The rotor of a 1.8° stepper motor has two toothed halves, each 12.5 mm long and built of 25 layers. This piece is 24 of those layers in each half, so 960,000 are needed a year; a closing layer ends each half. It turns in a 26 mm stator bore with 0.08 mm of air all round, facing stator teeth at a 7.2° pitch, and is pressed on a knurled 6 mm shaft seat. A flat ring magnet, 24 mm outside, is bonded to the first layer of each half. Both halves come from the same tool, yet must stand half a tooth pitch apart when one is turned over, and the press tools need something to set them by. The field in the teeth changes with every step, up to 600 rpm.

Twenty-five layers in 12.5 mm make each sheet 0.5 mm thick. Electrical steel in thin layers keeps eddy currents down as the field changes, and a progressive die suits nearly a million pieces a year.

A 7.2° pitch gives 50 teeth, parted by round-ended gaps 1.04 mm wide and 0.8 mm deep. The finished diameter is 25.84 mm. A stack of stamped rims does not run true enough for a 0.08 mm air gap, so the die leaves 0.1 mm and the rim is ground on the shaft.

Four half-sheared pegs, 1.5 mm across and 0.25 mm high, press into the pits of the next sheet and hold the pack together. The first sheet turns its pits to the magnet and no pegs, so nothing stands proud of the bond face.

Two 2 mm dowel holes lie at 45°, which is 6.25 pitches. They are a quarter pitch off the teeth, so a half turned over on the same dowels stands half a pitch on. The 5.95 mm bore grips the 6 mm seat.

CAD program (build123d, mm):

```python
"""Rotor sheet."""

import functools
import math
from build123d import *

ROTOR_SEAT_D = 6
SHEET_T = 0.5
BORE_D = 26
GAP_W = 1.04
LOCK_D, LOCK_H, LOCK_GRIP = 1.5, 0.25, 0.02  # half-sheared pegs that interlock the sheets
ROTOR_TEETH, AIR_GAP, ROTOR_GAP_DEPTH = 50, 0.08, 0.8
TOOTH_PITCH = 360 / ROTOR_TEETH
ROTOR_D = BORE_D - 2 * AIR_GAP
ROTOR_BORE = ROTOR_SEAT_D - 0.05
ROTOR_LOCK_R = 8.5
INDEX_D, INDEX_R, INDEX_ANGLE = 2, 9.5, 6.25 * TOOTH_PITCH
UP = (Align.CENTER, Align.CENTER, Align.MIN)


def polar(radius, degrees):
    return radius * math.cos(math.radians(degrees)), radius * math.sin(math.radians(degrees))


ROTOR_LOCKS = [polar(ROTOR_LOCK_R, a) for a in (0, 90, 180, 270)]
ROTOR_GAPS = [k * TOOTH_PITCH for k in range(ROTOR_TEETH)]
INDEX_POINTS = [polar(INDEX_R, INDEX_ANGLE + a) for a in (0, 180)]


def gap_ends(radius, depth, way):
    """The two centres of the round-ended slot that parts two teeth; way is 1 outward, -1 inward."""
    return radius + way * (depth - GAP_W / 2), radius - way * 0.2


def tooth_gaps(angles, ends):
    with BuildSketch(mode=Mode.PRIVATE) as gaps:
        for angle in angles:
            with Locations(Rot(Z=angle) * Pos(sum(ends) / 2, 0)):
                SlotCenterToCenter(abs(ends[1] - ends[0]), GAP_W)
    return gaps.sketch


@functools.cache
def rotor_outline():
    gaps = tooth_gaps(ROTOR_GAPS, gap_ends(ROTOR_D / 2, ROTOR_GAP_DEPTH, -1))
    with BuildSketch(mode=Mode.PRIVATE) as sheet:
        Circle(ROTOR_D / 2)
        add(gaps, mode=Mode.SUBTRACT)
        Circle(ROTOR_BORE / 2, mode=Mode.SUBTRACT)
        with Locations(*INDEX_POINTS):
            Circle(INDEX_D / 2, mode=Mode.SUBTRACT)
    return sheet.sketch


outline = rotor_outline()
locks = ROTOR_LOCKS
last = False

with BuildPart() as sheet:
    extrude(outline, SHEET_T)
    with Locations(*locks):
        Cylinder(LOCK_D / 2, SHEET_T if last else LOCK_H, align=UP, mode=Mode.SUBTRACT)
        if not last:
            with Locations((0, 0, SHEET_T)):
                Cylinder((LOCK_D + LOCK_GRIP) / 2, LOCK_H, align=UP)

result = sheet.part
```
